A removable cover on top of a gas cart carries a 16 kg vaporizer and gives access to the gas lines below. It fills an opening of 540 x 540 mm, level with the frame's top; steel strips 20 mm wide lie along the front and rear edges, 1.5 mm below that level, with M4 threads 260 mm from the opening's middle, at 0 and ±230 mm sideways, while the left and right edges have no support. The vaporizer's four feet press with 40 N each, 146 mm left and 154 mm right of the middle, 100 mm in front of it and 190 mm behind, over two separate hat ribs, 66 mm wide and 496 mm long, that are welded under the cover and run from front to rear 145 mm either side of the middle; 40 covers are needed a year.

The strips lie 1.5 mm below the frame's top, so a sheet of just that thickness comes out level with it. I use DC01, cut by laser and folded, as 40 covers a year don't pay for a press tool.

The sheet is 538 mm square, which leaves 1 mm all round for lifting it out. Its left and right edges have nothing under them. They are folded down by 14 mm and so become small beams from front to rear. These folds are 494 mm long and end 3 mm short of each strip, where the sheet has to lie flat.

The vaporizer's 160 N goes into the two ribs, because every foot stands within 9 mm of a rib's centre line. The sheet between the ribs, 224 mm wide, carries hardly any of it.

Six holes of 4.5 mm, three along the front and three along the rear, match the M4 threads.

The part in CadQuery (millimetres):

```python
"""Cart top. X runs from front to rear, Y sideways; the upper face lies at z = 0."""

import cadquery as cq

SHEET = 1.5
CLEAR = {3: 3.4, 4: 4.5, 5: 5.5, 6: 6.6}
CUBE = 600
BAR = 30
SPAN = CUBE - 2 * BAR
PANEL_W = SPAN - 2
BATTEN_W = 20
BATTEN_X = (SPAN - BATTEN_W) / 2
TOP_HOLES = (-230, 0, 230)
TOP_SCREWS = [(x, y) for x in (-BATTEN_X, BATTEN_X) for y in TOP_HOLES]
PANEL_RIM = 14


def panel_sheet(height, screws):
    """A flush panel: its two free edges are folded in, the others lie on battens."""
    length = 2 * (BATTEN_X - 13)
    low = cq.Workplane("XY", origin=(0, 0, -PANEL_RIM))
    inside = (
        low.box(length, height - 2 * SHEET, PANEL_RIM - SHEET, centered=(True, True, False))
        .edges("|X and >Z")
        .fillet(SHEET)
    )
    folded = (
        low.box(length, height, PANEL_RIM, centered=(True, True, False))
        .edges("|X and >Z")
        .fillet(2 * SHEET)
        .cut(inside)
    )

    sheet = cq.Workplane("XY").rect(PANEL_W, height - 10).extrude(-SHEET)
    battens = (
        cq.Workplane("XY")
        .rarray(PANEL_W - BATTEN_W, 1, 2, 1)
        .rect(BATTEN_W, height)
        .extrude(-SHEET)
    )

    return (
        folded.union(sheet)
        .union(battens)
        .faces(">Z")
        .workplane(origin=(0, 0, 0))
        .pushPoints(screws)
        .hole(CLEAR[4])
    )


result = panel_sheet(PANEL_W, TOP_SCREWS)
```
